Oil in a vacuum pump is judged through a small round window, and this ring holds that window in the oil case and seals it. The case offers a plain 19 mm hole through a flat wall 3.4 mm thick; the window has a 17 mm flange, 2.6 mm thick, and behind it a 15 mm plug that runs straight for 3 mm and then tapers to 14 mm at 5.5 mm. Both go in by hand from outside, the ring first, and must stay put against mineral oil and oil mist at up to about 80 °C and near atmospheric pressure, in 4,000 pumps a year.

With no screws or threads at either neighbour, the ring has to grip by its own squeeze, so it is moulded in NBR, which stands mineral oil at 80 °C.

The sleeve is 19.8 mm outside and 14.92 mm inside, a wall of 2.44 mm. Between the 19 mm hole and the 15 mm plug there is only 2.0 mm, so the straight part of the plug squeezes it by 18%. That seals both surfaces at once.

A 24 mm lip outside stops the ring from going through. Behind the wall a bead swells to 20.6 mm, 0.8 mm past the hole's edge all round, and keeps it from coming out. From there it tapers to 18.8 mm, so it starts into the hole easily. While the bore is empty the bead can fold inward, and once the plug is in, there is too little room for that.

The lip has a 17.2 mm recess that centres the window's flange, with its floor 0.8 mm outside the case wall.

The model, in build123d:

```python
"""Glass ring. Lip outside, sleeve in the case wall, bead behind it; the window presses the sleeve against the wall."""

from build123d import *

CASE_WALL = 3.4
GLASS_HOLE = 19
GLASS_RIM = 24
GLASS_D = 17
GLASS_PLUG = 15


def rounded(corners):
    """An outline through (x, y, radius) corners."""
    with BuildSketch() as outline:
        Polygon(*[corner[:2] for corner in corners], align=None)
        for x, y, radius in corners:
            if radius:
                fillet(outline.vertices().sort_by_distance((x, y, 0))[0], radius)
    return outline.sketch


seat, inner = GLASS_HOLE / 2 + 0.4, GLASS_PLUG / 2 - 0.04
with BuildPart() as glass_ring:
    with BuildSketch(Plane.XZ):
        add(rounded([(GLASS_D / 2 + 0.1, 2.2, 0.5), (GLASS_RIM / 2, 2.2, 1.3), (GLASS_RIM / 2, 0, 0), (seat, 0, 0), (seat, -CASE_WALL, 0),
                     (seat + 0.4, -CASE_WALL - 0.2, 0), (seat - 0.5, -CASE_WALL - 2, 0), (inner, -CASE_WALL - 2, 0), (inner, 0.8, 0), (GLASS_D / 2 + 0.1, 0.8, 0)]))
    revolve(axis=Axis.Z)

result = glass_ring.part
```
